An unmanned aircraft without a tail gets its stability and steering from its two outer wings. Design the left one's main body. x is forward, y outboard from the aircraft's centre line, z up from the root chord.

- Root: a 2 mm rib at y = 200, from x = 80 to 528, 32 mm high above the chord and 21 below; its bosses reach y = 208: two collars, 16 and 14 mm across, round the axes of the tubes at x = 340 and 255, and a 10 mm screw boss at x = 492, z = 8.
- Tubes at z = 0: 14 mm at x = 340 to y = 450; 12 mm at x = 255 to y = 400; 8 mm, 690 long, from x = 318, y = 300, swept back 20°. Ties 3 mm thick and 22 high join them at y = 306 and 394. A flush cover closes them in.
- Control surface 515 mm long, ±20°, hinged at z = 10.8 from x = 126, y = 470, swept back 16°.
- Servo 29 x 28 x 13 mm, its arm 72 ahead of the hinge and 150 along it; its lead leaves at x = 223, z = -4, by a plug that reaches y = 214, with a flange 26 mm wide and 7 high behind the rib. The plug draws out 10 mm outboard, then down. A 52 x 40 x 1 mm plate covers the servo.
- Upright fin on a level foot 190 mm long at y = 1050, z = 55, tail at x = -102, on two 3 mm dowels, 75 and 135 from its tail.
- Lift 67 N; 2,000 a year.

With tubes to carry the 67 N, the wing itself only has to hold its shape and weigh little. EPO bead foam from a steam chest does both, and forms all the seats at once.

For stability without a tail, the leading edge sweeps back 26.6°, the section is reflexed toward its trailing edge, and the outer end is twisted down by up to 2°. The last 60 mm curl upward to meet the fin's level foot. That foot takes the dowels in two holes 12 mm deep.

Tubes, ties, servo and lead all go in from below. The top skin, which does most of the lifting, stays whole up to the hinge. The recess for the cover reaches the chord plane, so the tubes lie half in the wing and half in the cover.

The bay for the control surface leaves 1 mm at each end, and its walls have 2° of draft. Along the hinge the skin has a 9.3 mm flat for a flexible strip.

The part in FreeCAD (millimetres):

```python
"""Left wing."""

import math
import FreeCAD as App
import Part
from FreeCAD import Vector

ROOT = 200  # half the width between the wing joints
EDGE = 2  # half the trailing edge
DRAFT = 2
GLUE = 0.05  # bond line
WING_ROWS = [
    (ROOT, 528, 80, 32, 21, 27, 33, 0),
    (280, 488, 79, 29, 19, 27, 33, 0.25),
    (380, 438, 71, 26, 17, 27, 33, 0.55),
    (480, 388, 52, 23.5, 15.5, 27, 33, 0.85),
    (600, 328, 22, 21, 14, 27, 33, 1.2),
    (800, 228, -30, 18, 11.5, 27, 33, 1.7),
    (990, 133, -80, 15, 9.5, 27, 33, 2),
]
WING_STEPS = 36
TIP_Y, TIP_Z, TIP_TAIL, TIP_CHORD, TIP_HALF = 1050, 55, -102, 190, 9.5
TIP_ROWS = [
    (1013, 4, 21, 121, -86, 14, 9.5, 28, 32, 1.8),
    (1032, 15, 43, 110, -92, 12.5, 9.5, 29, 31, 1.3),
    (1045, 33, 66, 99, -97, 11, 9.5, 30, 30, 0.7),
    (TIP_Y, TIP_Z, 90, TIP_TAIL + TIP_CHORD, TIP_TAIL, TIP_HALF, TIP_HALF, 30, 30, 0),
]
DOWEL_D = 3
DOWEL_XS = (75, 135)
DOWEL_DOWN = 12
PLY = 3
JOINERS = [(340, 12, 900), (255, 10, 800)]  # x, diameter, length
TUBE_PLAY = 0.2
SLEEVE_OVER = 2
TUBE_END = 0.3
RIB, RIB_BOSS, COLLAR_OVER = 2, 8, 4  # plate, plate with boss, collar over the joiner's diameter
LOCK_X = 492
LOCK_Z = 8
LOCK_BOSS_D = 10
LEAD_X = 223
GROOVE = 4
GROOVE_Z = -2
PLUG = (12, 14, 6)
PLUG_PLAY = 0.1
PLUG_FLANGE = (26, 4, 7)
PLUG_ROOM = 0.5
PLUG_Z = GROOVE_Z - GROOVE / 2
SPAR_X, SPAR_Y, SPAR_SWEEP, SPAR_D, SPAR_LONG = 318, 300, 20, 8, 690
TIE_YS = (306, 394)
TIE_HIGH = 22
COVER_LAP, PANEL_LAP, COVER_DEEP = 11, 15, 25
HINGE_X, HINGE_Y, HINGE_Z, HINGE_SWEEP, ELEVON_LONG = 126, 470, 10.8, 16, 515  # from here on, u runs forward from the hinge and v outward along it
HINGE_GAP = 1.5
END_GAP = 1
TAPE_WIDE = 20
TAPE_SLOPE = 5.5
HORN_V = 150
SERVO_U = 72
SERVO_Z = -1
SERVO_BODY = (29, 28, 13)
SERVO_NOSE = 6.5
SERVO_LUGS = (40, 2)
SERVO_TOP = -6  # the case's top, from the arm's middle plane
SERVO_COVER = (52, 40, 1)


def between(rows, y):
    """The row at y on the fair curve through all rows."""
    ys = [r[0] for r in rows]
    k = min(max(sum(1 for row_y in ys if row_y <= y) - 1, 0), len(rows) - 2)
    steps = [b - a for a, b in zip(ys, ys[1:])]
    t, found = (y - ys[k]) / steps[k], []
    for column in list(zip(*rows))[1:]:
        rates = [(b - a) / h for a, b, h in zip(column, column[1:], steps)]
        slopes = [0.0] * len(rows)
        for _ in range(40):
            slopes[0] = (3 * rates[0] - slopes[1]) / 2 if ys[0] else 0
            for i, (g, h) in enumerate(zip(steps, steps[1:]), 1):
                slopes[i] = (h * (3 * rates[i - 1] - slopes[i - 1]) + g * (3 * rates[i] - slopes[i + 1])) / (2 * (g + h))
            slopes[-1] = (3 * rates[-1] - slopes[-2]) / 2
        found.append(column[k] + steps[k] * t * (rates[k] + (1 - t) * ((1 - t) * (slopes[k] - rates[k]) - t * (slopes[k + 1] - rates[k]))))
    return found


def tan(degrees):
    return math.tan(math.radians(degrees))


def ordinate(t, height, crest):
    """Height of the skin over the chord at the fraction t of it."""
    return height * math.sqrt(100 * t / crest) * (100 * (1 - t) / (100 - crest)) ** ((100 - crest) / crest / 2) + EDGE * t


def chord_height(x, nose, tail, washout):
    """Washout turns a section about its 30% line."""
    return (nose - 0.3 * (nose - tail) - x) * tan(washout)


def spline(points):
    curve = Part.BSplineCurve()
    curve.interpolate(Points=points, Parameters=[float(k) for k in range(len(points))])
    return curve.toShape()


def aerofoil(y, nose, tail, above, below, crest_above, crest_below, washout, rise, cant):
    """A reflexed section with a blunt, slightly crowned trailing edge."""
    up = Vector(0, -math.sin(math.radians(cant)), math.cos(math.radians(cant)))

    def point(t, height):
        x = nose - t * (nose - tail)
        return Vector(x, y, rise + chord_height(x, nose, tail, washout)) + up * height

    fractions = [(1 - math.cos(math.radians(9 * k))) / (1 - math.cos(math.radians(144))) for k in range(17)]
    top = [point(t, ordinate(t, above, crest_above)) for t in fractions]
    bottom = [point(t, -ordinate(t, below, crest_below)) for t in fractions]
    skin = spline(top[::-1] + bottom[1:])
    back = spline([bottom[-1], point(1, 0) - Vector(0.06 * EDGE, 0, 0), top[-1]])
    return Part.Wire([skin, back])


def wing_stations():
    """All sections of the left wing, in the form of TIP_ROWS."""
    ys = [ROOT + (WING_ROWS[-1][0] - ROOT) * k / WING_STEPS for k in range(WING_STEPS + 1)]
    return [(y, 0, 0, *between(WING_ROWS, y)) for y in ys] + TIP_ROWS


def wing_skin():
    sections = [aerofoil(y, *row, rise=rise, cant=cant) for y, rise, cant, *row in wing_stations()]
    return Part.makeLoft(sections, True, False, False, 8)


def rectangle(x0, x1, y0, y1):
    return [(x0, y0), (x1, y0), (x1, y1), (x0, y1)]


def plan(points, z, corner=0, grow=0):
    """A counterclockwise polygon with round corners, grown all round."""
    points = [Vector(x, y, z) for x, y in points]
    tips, arcs = [], []
    for a, b, c in zip(points[-1:] + points[:-1], points, points[1:] + points[:1]):
        before, after = (b - a).normalize(), (c - b).normalize()
        out, next_out = before.cross(Vector(0, 0, 1)), after.cross(Vector(0, 0, 1))
        tip = b + (out + next_out) * (grow / (1 + out.dot(next_out)))
        tips.append(tip)
        if corner:
            way = 1 if before.cross(after).z > 0 else -1  # -1 at an inside corner
            r = corner + way * grow
            reach = r * math.tan(before.getAngle(after) / 2)
            start, end = tip - before * reach, tip + after * reach
            centre = start - out * (way * r)
            arcs.append((start, centre + (tip - centre).normalize() * r, end))
    if not corner:
        return Part.makePolygon(tips + tips[:1])
    edges = []
    for arc, following in zip(arcs, arcs[1:] + arcs[:1]):
        edges.append(Part.Arc(*arc).toShape())
        edges.append(Part.LineSegment(arc[2], following[0]).toShape())
    return Part.Wire(edges)


def drafted(points, z0, z1, corner=0, grow=0):
    """The outline at z0, narrowing toward z1."""
    narrow = (z1 - z0) * tan(DRAFT)
    return Part.makeLoft([plan(points, z0, corner, grow), plan(points, z1, corner, grow - narrow)], True, True)


def rod(d, start, way, length):
    return Part.makeCylinder(d / 2, length, Vector(*start), Vector(*way))


def across(profile, y0, y1):
    """A side profile in x and z, drawn from y0 to y1."""
    points = [Vector(x, y0, z) for x, z in profile]
    return Part.Face(Part.makePolygon(points + points[:1])).extrude(Vector(0, y1 - y0, 0))


def hinge_frame():
    return App.Placement(Vector(HINGE_X, HINGE_Y, 0), App.Rotation(Vector(0, 0, 1), HINGE_SWEEP))


def spar_frame():
    return App.Placement(Vector(SPAR_X, SPAR_Y, 0), App.Rotation(Vector(0, 0, 1), SPAR_SWEEP))


def placed(frame, shape):
    return shape.transformed(frame.toMatrix())


def spar_x(y):
    return SPAR_X - (y - SPAR_Y) * tan(SPAR_SWEEP)


def tie_plan(y):
    (front_x, *_), (rear_x, *_) = JOINERS
    r = TIE_HIGH / 2 + GLUE
    return Part.Face(Part.Wire([
        Part.LineSegment(Vector(rear_x, y, r), Vector(front_x, y, r)).toShape(),
        Part.Arc(Vector(front_x, y, r), Vector(front_x + r, y, 0), Vector(front_x, y, -r)).toShape(),
        Part.LineSegment(Vector(front_x, y, -r), Vector(rear_x, y, -r)).toShape(),
        Part.Arc(Vector(rear_x, y, -r), Vector(rear_x - r, y, 0), Vector(rear_x, y, r)).toShape(),
    ]))


def tie_seats():
    return [tie_plan(y - PLY / 2 - GLUE).extrude(Vector(0, PLY + 2 * GLUE, 0)) for y in TIE_YS]


def cover_prism():
    """The spar cover's plan: a panel under both sleeves and a strip under the spar."""
    (front_x, _, front_long), (rear_x, _, rear_long) = JOINERS
    front_end, rear_end = front_long / 2 + PANEL_LAP, rear_long / 2 + PANEL_LAP
    front, rear = front_x + PANEL_LAP, rear_x - PANEL_LAP
    beside = lambda y, way: (spar_x(y) + way * COVER_LAP / math.cos(math.radians(SPAR_SWEEP)), y)
    ends = [spar_frame().multVec(Vector(way * COVER_LAP, SPAR_LONG + COVER_LAP, 0)) for way in (1, -1)]
    tips = [(end.x, end.y) for end in ends]
    points = [(rear, ROOT - 10), (front, ROOT - 10), (front, front_end), beside(front_end, 1), *tips, beside(rear_end, -1), (rear, rear_end)]
    return drafted(points, -COVER_DEEP, 0, 6)


def tube_beds():
    beds = [placed(spar_frame(), rod(SPAR_D + 2 * GLUE, (0, 0, 0), (0, 1, 0), SPAR_LONG))]
    for x, d, length in JOINERS:
        beds.append(rod(d + SLEEVE_OVER + 2 * GLUE, (x, ROOT, 0), (0, 1, 0), length / 2 + TUBE_END - ROOT))
        beds.append(rod(d + COLLAR_OVER + TUBE_PLAY, (x, ROOT, 0), (0, 1, 0), RIB_BOSS))
    return beds + tie_seats()


def tape_seat(u0, u1):
    """The flat that takes the hinge tape, in u and z."""
    return [(u, HINGE_Z + u * tan(TAPE_SLOPE)) for u in (u0, u1)]


def elevon_bay():
    grow = (HINGE_Z + 15) * tan(DRAFT)
    return placed(hinge_frame(), drafted(rectangle(-100, HINGE_GAP / 2 + grow, -END_GAP - grow, ELEVON_LONG + END_GAP + grow), -15, 25))


BEND_V = (HINGE_X + SERVO_U * math.cos(math.radians(HINGE_SWEEP)) - LEAD_X) / math.sin(math.radians(HINGE_SWEEP))  # where the lead's groove turns toward the root


def servo_pocket():
    """Case, lugs, the arm's well, the cover's ledge, the lead's groove, and room to draw the root plug out of its rib."""
    long, high, thick = SERVO_BODY
    top, middle, floor = HORN_V + SERVO_TOP, SERVO_U + SERVO_NOSE - long / 2, SERVO_Z - thick / 2
    room = lambda u, wide, v0, v1, z: placed(hinge_frame(), drafted(rectangle(u - wide / 2, u + wide / 2, v0, v1), -20, z, grow=(z + 20) * tan(DRAFT) + GLUE))
    plug_half, plug_top = PLUG_FLANGE[0] / 2, PLUG_Z + PLUG_FLANGE[2] / 2 + PLUG_ROOM
    bend_y = hinge_frame().multVec(Vector(SERVO_U, BEND_V, 0)).y
    return [
        room(middle, long, top - high, top, floor + thick),
        room(middle, SERVO_LUGS[0], top - 8, top - 8 + SERVO_LUGS[1], floor + thick),
        room(SERVO_U, 26, top - 1, HORN_V + 4, floor + thick),
        room(middle, SERVO_COVER[0], top + 1 - SERVO_COVER[1], top + 1, floor),
        room(SERVO_U, GROOVE, BEND_V - 1, top - high + 1, GROOVE_Z),
        drafted(rectangle(LEAD_X - GROOVE / 2, LEAD_X + GROOVE / 2, ROOT, bend_y + 1), -20, GROOVE_Z, grow=(GROOVE_Z + 20) * tan(DRAFT) + GLUE),
        drafted(rectangle(LEAD_X - plug_half, LEAD_X + plug_half, ROOT, ROOT + 2 * PLUG[1]), -20, plug_top, grow=(plug_top + 20) * tan(DRAFT) + PLUG_PLAY),
    ]


def lock_socket():
    return rod(LOCK_BOSS_D + TUBE_PLAY, (LOCK_X, ROOT, LOCK_Z), (0, 1, 0), RIB_BOSS + 4)


def make_left_wing():
    wing = wing_skin()
    wing = wing.cut(Part.makeBox(800, 10 + RIB, 200, Vector(-100, ROOT - 10, -100)))
    wing = wing.cut(elevon_bay())
    wing = wing.cut(placed(hinge_frame(), across(tape_seat(-1, TAPE_WIDE / 2) + [(TAPE_WIDE / 2, 25), (-1, 25)], -END_GAP / 2, ELEVON_LONG + END_GAP / 2)))
    wing = wing.cut(cover_prism())
    for tool in tube_beds() + servo_pocket() + [lock_socket()]:
        wing = wing.cut(tool)
    for x in DOWEL_XS:
        wing = wing.cut(rod(DOWEL_D + 2 * GLUE, (TIP_TAIL + x, TIP_Y, TIP_Z + 1), (0, 0, -1), DOWEL_DOWN + 1))
    return wing.removeSplitter()


result = make_left_wing()
Part.show(result)
```
